The upright housing between a slurry pump and its hydraulic motor is yours to design; we build 40 a year. Heights are from the volute's top face.

- Volute: a 90 mm bore, 15 deep, and six M8 threads on a 150 mm circle.
- Shaft seal, fitted from below: body 56 mm across, from -12 to 24, with a flange under it held by three M4 screws on 72 mm. Barrier oil must stand round it, with a way to fill and drain.
- Bearings, fitted from above: 72 mm outside, from 28 to 58.2 and from 85 to 104.
- Jaw coupling above them: 65 mm across, up to 196.
- Motor flange at 176: a 71.92 mm spigot, 4 long, and four M8 screws on 102 mm.

The impeller may pull down with 7.4 kN at 2,300 rpm. The pump works 15 m under water, and we want to test the housing for leaks before it goes in.

Everything here shares one axis, so the column is a turned part, of S235 since its loads are small.

One 72 mm bore runs from the top down to 28 mm. It seats both bearings, clears the coupling by 3.5 mm and centres the motor's flange, so all three line up from a single cut. Below, the bore narrows to 56 mm for the seal. That ledge takes the thrust: 7.4 kN on its ring is under 5 MPa.

Round the seal I open a chamber 88 mm across, from 3 to 20 mm, for the barrier oil. Two M8 x 1 plugs on opposite sides fill and drain it. The fill plug lies at 19 mm. With the drain plug as high and the pump upright, the oil below 15.5 mm would stay in, which is 12.5 of the chamber's 17 mm. So the drain plug lies at 7 mm, in the foot's edge, with its hole 43 mm deep to reach the chamber, and only the lowest 0.5 mm stays in. A third, near the top, is for the leak test.

A spigot enters the volute, and a foot 170 mm across and 14 thick takes the six screws. The body is 130 mm across at the chamber. It narrows to 118 above, which still leaves 4 mm outside the flange's M8 threads.

The model, in CadQuery:

```python
"""Column."""

from math import atan2, cos, degrees, radians, sin, tan
import cadquery as cq

PITCH = {3: 0.5, 4: 0.7, 5: 0.8, 6: 1, 8: 1.25, 10: 1.5, 12: 1.75, 16: 2}
CLEAR = {4: 4.5, 5: 5.5, 6: 6.6, 8: 9, 10: 11, 12: 13.5, 16: 17.5}
SLIP = 0.04  # taken off the radius of the spigot that slides into the volute's bore
TIGHT = 0.012  # interference of a bearing's ring that turns against its load
SEAT_72 = (72 - TIGHT / 2) / 2  # radius of a J7 seat: the standing ring is tapped in, and settles along it
PLUG_D = 8
PLUG_PITCH = 1
PLUG_THREAD = 11


def polar(r, angle, centre=(0, 0)):
    return (centre[0] + r * cos(radians(angle)), centre[1] + r * sin(radians(angle)))


def heading(a, b):
    return degrees(atan2(b[1] - a[1], b[0] - a[0]))


def ring(diameter, count, start=0, centre=(0, 0)):
    return [polar(diameter / 2, start + 360 * k / count, centre) for k in range(count)]


PUMP_TURN = 202
VOLUTE_PILOT = 90
COLUMN_BOLTS = ring(150, 6, 30)
FLANGE_BOLTS = ring(102, 4, 22.5)
COLUMN_H = 176
FOOT_T = 14
SEAL_D = 56
COLUMN_THREAD = 16
LOWER_BEARING = 28
COLUMN_FOOT, SEAL_BOLTS, SEAL_THREAD = -12, ring(72, 3), 9
COLUMN_R, NECK_R, CHAMBER_R, CHAMBER = 65, 59, 44, (3, 20)
COLUMN_PLUGS = [(COLUMN_R, 120, 19), (85, 300, 7), (NECK_R, 180 - PUMP_TURN, 160)]  # fill, drain in the foot's edge, leak test
COLUMN_PLUG_DEPTHS = (25, 43, 25)
COLUMN = [(SEAL_D / 2, COLUMN_FOOT, 1), (VOLUTE_PILOT / 2 - SLIP, COLUMN_FOOT, 1), (VOLUTE_PILOT / 2 - SLIP, 0), (85, 0, 1), (85, FOOT_T, 1), (COLUMN_R, FOOT_T), (COLUMN_R, 66),
          (NECK_R, 80), (NECK_R, COLUMN_H, 1), (SEAT_72, COLUMN_H, 0.5), (SEAT_72, LOWER_BEARING), (SEAL_D / 2, LOWER_BEARING)]


def chamfered(points):
    out = []
    for a, b, c in zip([points[-1], *points], points, [*points[1:], points[0]]):
        out += [polar(b[2], heading(b, p), b) for p in (a, c)] if len(b) > 2 else [b]
    return out


def turned(points):
    """A half section of (radius, z) points, revolved about z."""
    return cq.Workplane("XZ").polyline(points).close().revolve(360, (0, 0, 0), (0, 1, 0))


def drill_depth(thread, depth, pitch=None):
    return depth + 2 * (pitch or PITCH[thread])


def tapped(thread, depth, pitch=None):
    """A blind tapped hole, down from z = 0."""
    core, bottom = (thread - (pitch or PITCH[thread])) / 2, drill_depth(thread, depth, pitch)
    return turned([(0, 0), (0, -bottom - core * tan(radians(31))), (core, -bottom), (core, -depth), (thread / 2, -depth), (thread / 2, 0)])


def plug_hole(depth):
    """An oil plug's thread, and its tapping hole on to depth."""
    core = (PLUG_D - PLUG_PITCH) / 2
    return turned([(0, 1), (0, -depth - core * tan(radians(31))), (core, -depth), (core, -PLUG_THREAD), (PLUG_D / 2, -PLUG_THREAD), (PLUG_D / 2, 1)])


def radial(tool, r, angle, z):
    """Sets a tool on a cylinder about z, facing out."""
    return tool.rotate((0, 0, 0), (0, 1, 0), 90).translate((r, 0, z)).rotate((0, 0, 0), (0, 0, 1), angle)


piece = turned(chamfered(COLUMN))
piece = piece.cut(cq.Workplane("XY", origin=(0, 0, CHAMBER[0])).circle(CHAMBER_R).extrude(CHAMBER[1] - CHAMBER[0]))

for at, depth in zip(COLUMN_PLUGS, COLUMN_PLUG_DEPTHS):
    piece = piece.cut(radial(plug_hole(depth), *at))

piece = piece.cut(cq.Workplane("XY").pushPoints(COLUMN_BOLTS).circle(CLEAR[8] / 2).extrude(FOOT_T))

for x, y in FLANGE_BOLTS:
    piece = piece.cut(tapped(8, COLUMN_THREAD).translate((x, y, COLUMN_H)))

for x, y in SEAL_BOLTS:
    piece = piece.cut(tapped(4, SEAL_THREAD).rotate((0, 0, 0), (1, 0, 0), 180).translate((x, y, COLUMN_FOOT)))

result = piece
```
